- Three pumping cups and their seal, in a pump that sweeps 0.35 ml a turn at 5,500 rpm against up to 0.8 bar.
- Datum: carrier's seat, on the pump axis; up is toward the valve plate.
- Carrier: 27.2 across, bores of 10.6 at radius 7.2, at 110°, 230° and 350°. Pads of radius 4 at radius 11.5, at 50°, 170° and 290°, hold the valve plate exactly 1.0 above the seat.
- Wobble plate: 1.6 thick, its middle 5.1 below the seat. Eyes of 2.2 lie in line with the bores, coned by 0.4 on top. It nods 15° each way and must be kept from turning.
- Inlet valves stand 0.2 below the valve plate at radius 8.5.
- A 2 mm valve bead passes through the centre.
- Indoor air. 20,000 a year.

One moulding for all three cups saves two parts. Silicone flows into thin folds and stays supple; it is compression moulded.

Each cup is 10.4 across with a 0.6 skirt. A half-round fold joins it to a 5.4 piston, so the rubber rolls instead of stretching as the eye moves 7.2 × sin 15° = 1.9 each way. The piston's top is 3.3 above the eye. At full tilt its rim would rise to 5.75 above the plate's middle, 0.35 under the valve plate, so it just misses the inlet valves.

The flange is 1.0 thick, cut away round the pads, with a 0.35 bead round each cup. Clamping to 1.0 squeezes the 1.35 of rubber at the bead by a quarter.

Each stem has a 3 mm bead that holds under its eye, with the neck stretched by 0.25. A thin tail, 4 long, pulls it through. The three stems also keep the plate from turning.

CAD program (CadQuery, mm):

```python
"""Diaphragm. Three like cups on a trefoil flange; z = 0 under the flange."""

import cadquery as cq

PUMP_D = 27.2
HOUSING_H = 16
CARRIER_T = 4
FLANGE_T = 1
CARRIER_Z = HOUSING_H
FLANGE_Z = CARRIER_Z + CARRIER_T
HEAD_SCREW_R = 11.5
HEAD_SCREW_ANGLE = 50
PAD_R = 4
CUP_R, CUP_ANGLE, CUP_D, CUP_WALL, CUP_PLAY = 7.2, HEAD_SCREW_ANGLE + 60, 10.4, 0.6, 0.2
PISTON_D, PISTON_H, CUP_BOSS = 5.4, 3.3, 4.4  # a half-round fold rolls between each piston and its skirt
SEAL_BEAD, SEAL_BEAD_W = 0.35, 0.6
STEM_D, STEM_BEAD, STEM_BEAD_L, STEM_STRETCH = 2.2, 3, 2, 0.25
STEM_TAIL_D, STEM_TAIL_L, EYE_CONE = 1.4, 4, 0.4  # each stem is pulled through its coned eye by a tail, which stays on
WOBBLE_Z = 14.9
WOBBLE_T = 1.6
VALVE_BEAD = 2


def cup_section():
    """Half a cup at mid-stroke, with its sealing bead, skirt, fold, piston and stem; z = 0 under the flange."""
    eye, skirt, land = WOBBLE_Z - FLANGE_Z, CUP_D / 2, (CUP_D + CUP_PLAY) / 2
    top, heel, toe = eye + PISTON_H, eye + WOBBLE_T / 2, eye - WOBBLE_T / 2 + STEM_STRETCH
    fold, radius = (skirt - CUP_WALL + PISTON_D / 2) / 2, (skirt - CUP_WALL - PISTON_D / 2) / 2
    return (
        cq.Workplane("XZ")
        .polyline([
            (skirt - CUP_WALL, top), (skirt - CUP_WALL, FLANGE_T), (land, FLANGE_T),
            (land + 0.1, FLANGE_T + SEAL_BEAD), (land + SEAL_BEAD_W - 0.1, FLANGE_T + SEAL_BEAD),
            (land + SEAL_BEAD_W, FLANGE_T), (land + SEAL_BEAD_W, 0), (skirt, 0), (skirt, top),
        ])
        .threePointArc((fold, top - radius - CUP_WALL), (CUP_BOSS / 2, top - CUP_WALL))
        .polyline([
            (STEM_D / 2 + EYE_CONE + 0.1, heel), (STEM_D / 2, heel - EYE_CONE), (STEM_D / 2, toe),
            (STEM_BEAD / 2, toe - 0.3), (STEM_BEAD / 2, toe - 0.8),
            (STEM_TAIL_D / 2, toe - STEM_BEAD_L), (STEM_TAIL_D / 2 - 0.1, toe - STEM_BEAD_L - STEM_TAIL_L),
            (0, toe - STEM_BEAD_L - STEM_TAIL_L), (0, top), (PISTON_D / 2, top),
        ], includeCurrent=True)
        .threePointArc((fold, top - radius), (skirt - CUP_WALL, top))
        .close()
    )


# It is drawn free, as moulded. Fitted, each stem sits in its eye, and its piston follows the plate by 1.9 and 15 degrees each way
cup = cup_section().revolve(360, (0, 0, 0), (0, 1, 0))
diaphragm = (
    cq.Workplane("XY")
    .circle(PUMP_D / 2)
    .circle(VALVE_BEAD / 2 + 0.2)
    .extrude(FLANGE_T)
    .polarArray(HEAD_SCREW_R, HEAD_SCREW_ANGLE, 360, 3)
    .circle(PAD_R + 0.1)
    .cutBlind(FLANGE_T)
    .polarArray(CUP_R, CUP_ANGLE, 360, 3)
    .circle(CUP_D / 2)
    .cutBlind(FLANGE_T)
)
for i in range(3):
    diaphragm = diaphragm.union(
        cup.translate((CUP_R, 0, 0)).rotate((0, 0, 0), (0, 0, 1), CUP_ANGLE + 120 * i)
    )

result = diaphragm
```
